On a pool robot's roller, this piece takes a timing belt from the motor and drives a rubber track to the next roller. Four per robot, all alike, though two have no belt: 40,000 a year.

Datum: its inner face, z = 0, outward positive.
- Axle: fixed, 12 mm.
- Roller hub: six radial slots, 2.7 mm wide, from 12.5 to 24.5 mm radius, in a plate from z = -1 to -4. Its bush has a 20 mm flange from z = -1 to 0, on which the inner face bears.
- Belt: XL, 9.5 mm wide, z = 3.25 to 12.75, from a 14-tooth pulley at 110 rpm. The roller should turn at about 43 rpm.
- Track: 22 mm wide, z = 17 to 39. Its band is 4 mm thick and lies at 36.8 mm radius, with teeth 2.9 mm deep at a pitch of 15.24 mm, up to 7 mm wide at the band and 4.8 mm at the tip.
- End cap: seats at z = 39.5, with a 63.1 mm spigot 7 mm long.

Peak torque 4.4 N m, under water with grit.

The speed ratio gives 14 × 110 / 43 = 36 belt teeth. The track's pitch line runs in the middle of its band, at 38.8 mm radius, so 16 teeth fit round it. Both sets go in one acetal moulding, so no joint has to carry 4.4 N m between them.

A 78 mm flange, 2.5 mm thick, stands between them from z = 14 to 16.5. It stops the belt on one side and the track on the other. The mould parts there, and each set of teeth draws out its own way.

Solid, it would shrink badly. So it is hollow from both ends, with about 2 mm under the tooth gaps, a hub round the axle and six spokes each side. The spokes on the belt side run on as keys, 2.2 mm thick and 5 mm long, into the hub's slots. The outer hollow also takes the cap's spigot.

The bore is 12.2 mm near the flange and widens toward both ends for draft. Corners in the hollows have a 1 mm radius.

The part in build123d (millimetres):

```python
"""Roller pulley. Belt teeth, flange and track teeth in one; z = 0 is its inner face."""

import math
from build123d import *

WALL = 2.5
FINE_DRAFT = 0.6  # ribs, bosses and bores
AXLE_D = 12
HUB_T = 3
KEYS = 6
PULLEY_X = 164
STEP_X = 178
TRACK_X = 181
TRACK_W = 22
TRACK_TEETH = 16
TRACK_IN = 36.8
TRACK_TOOTH = 3
PULLEY_FLANGE, PULLEY_R, CAP_LEAD = 80, 1, 0.8
XL_PITCH = 5.08
XL_LAND = 0.25
XL_DEEP = 1.27
ROLLER_TEETH = 36
PZ = (0, 0, 1)
NZ = (0, 0, -1)


def tan(degrees):
    return math.tan(math.radians(degrees))


def polar(r, degrees):
    return r * math.cos(math.radians(degrees)), r * math.sin(math.radians(degrees))


def rod(at, way, d, long, draft=0.0):
    """A boss, pin or hole that starts at a point and narrows by its draft."""
    plane = Plane(at, z_dir=way)
    return Solid.make_cone(d / 2, d / 2 - long * tan(draft), long, plane) if draft else Solid.make_cylinder(d / 2, long, plane)


def pad(at, way, along, long, wide, high, r=0.0, draft=FINE_DRAFT):
    """A drafted rib, pad or pocket on a rectangle whose length lies along the given direction."""
    with BuildPart() as feature:
        with BuildSketch(Plane(at, x_dir=along, z_dir=way)):
            if r >= wide / 2:
                SlotOverall(long, wide)
            elif r:
                RectangleRounded(long, wide, r)
            else:
                Rectangle(long, wide)
        extrude(amount=high, taper=draft)
    return feature.part.solid()


def turned(points, axis=Axis.Z):
    """A solid of revolution from (radius, height) points."""
    with BuildPart() as feature:
        with BuildSketch(Plane.XZ):
            Polygon(*points, align=None)
        revolve(axis=axis)
    return feature.part.solid()


def inside_corners(part):
    """The edges along which two faces meet in a sharp hollow corner."""
    met, corners = {}, ShapeList()
    for face in part.faces():
        for edge in face.edges():
            normal = face.normal_at(edge @ 0.5)
            if edge in met and normal.cross(met[edge]).dot(edge % 0.5) < -0.5:
                corners.append(edge)
            met[edge] = normal
    return corners


KEY_R = (13, 24)
SPOKE_T = 2.2


def xl_radius(teeth):
    return teeth * XL_PITCH / (2 * math.pi)


def toothed(long, r, teeth, mouth_w, floor_w, deep):
    """A toothed wheel with a groove on +x, drafted toward +z."""
    spread = (mouth_w - floor_w) / 2 / deep
    with BuildPart() as wheel:
        add(rod((0, 0, 0), PZ, 2 * r, long, FINE_DRAFT))
        with BuildSketch():
            with PolarLocations(r, teeth):
                Polygon((0.3, -mouth_w / 2 - 0.3 * spread), (0.3, mouth_w / 2 + 0.3 * spread), (-deep, floor_w / 2), (-deep, -floor_w / 2), align=None)
        extrude(amount=long, dir=PZ, taper=-FINE_DRAFT, mode=Mode.SUBTRACT)
    return wheel.part


def xl_wheel(long, teeth):
    return toothed(long, xl_radius(teeth) - XL_LAND - 0.03, teeth, 2.8, 1.45, XL_DEEP + 0.15)  # grooves for an XL belt


CAP_SEAT_X = TRACK_X + TRACK_W + 0.5

step, web, top = STEP_X - PULLEY_X, STEP_X - PULLEY_X + WALL, CAP_SEAT_X - PULLEY_X
small, large = xl_radius(ROLLER_TEETH) - 4, TRACK_IN - TRACK_TOOTH - 2
spokes, keys = [], []
for a in (k * 360 / KEYS for k in range(KEYS)):  # they run on as keys
    way = (*polar(1, a), 0)
    spokes += [pad((*polar((small + 8) / 2, a), step), NZ, way, small - 6, SPOKE_T + 0.3, step, draft=0.5), pad((*polar((large + 8) / 2, a), web), PZ, way, large - 6, 1.9, top - web - 9, draft=0.5)]
    keys.append(pad((*polar(sum(KEY_R) / 2, a), 0), NZ, way, KEY_R[1] - KEY_R[0], SPOKE_T, HUB_T + 2, draft=0.5))
with BuildPart() as pockets:
    add([turned([(AXLE_D / 2 + 2.6, 0), (small + 0.2, 0), (small, step), (AXLE_D / 2 + 2.8, step)]), turned([(AXLE_D / 2 + 2.9, web), (large - 0.3, web), (large, top - CAP_LEAD), (large + CAP_LEAD, top), (AXLE_D / 2 + 2.6, top)])])
    add(spokes, mode=Mode.SUBTRACT)
with BuildPart() as pulley:
    add([Pos(0, 0, step) * Rot(180, 0, 0) * xl_wheel(step, ROLLER_TEETH), rod((0, 0, step), PZ, PULLEY_FLANGE - 2, WALL), Pos(0, 0, web) * toothed(top - web, TRACK_IN - 0.03, TRACK_TEETH, 7.5, 4.9, TRACK_TOOTH)])
    add([pockets.part, *[rod((0, 0, step + WALL / 2), way, AXLE_D + 0.2, top, -FINE_DRAFT) for way in (PZ, NZ)]], mode=Mode.SUBTRACT)
    fillet(inside_corners(pulley.part).filter_by(lambda edge: (p := edge @ 0.5).Z < top - 10 and math.hypot(p.X, p.Y) < (small if p.Z < web - 1 else large) + 0.3), PULLEY_R)
    add(keys)

result = pulley.part
```
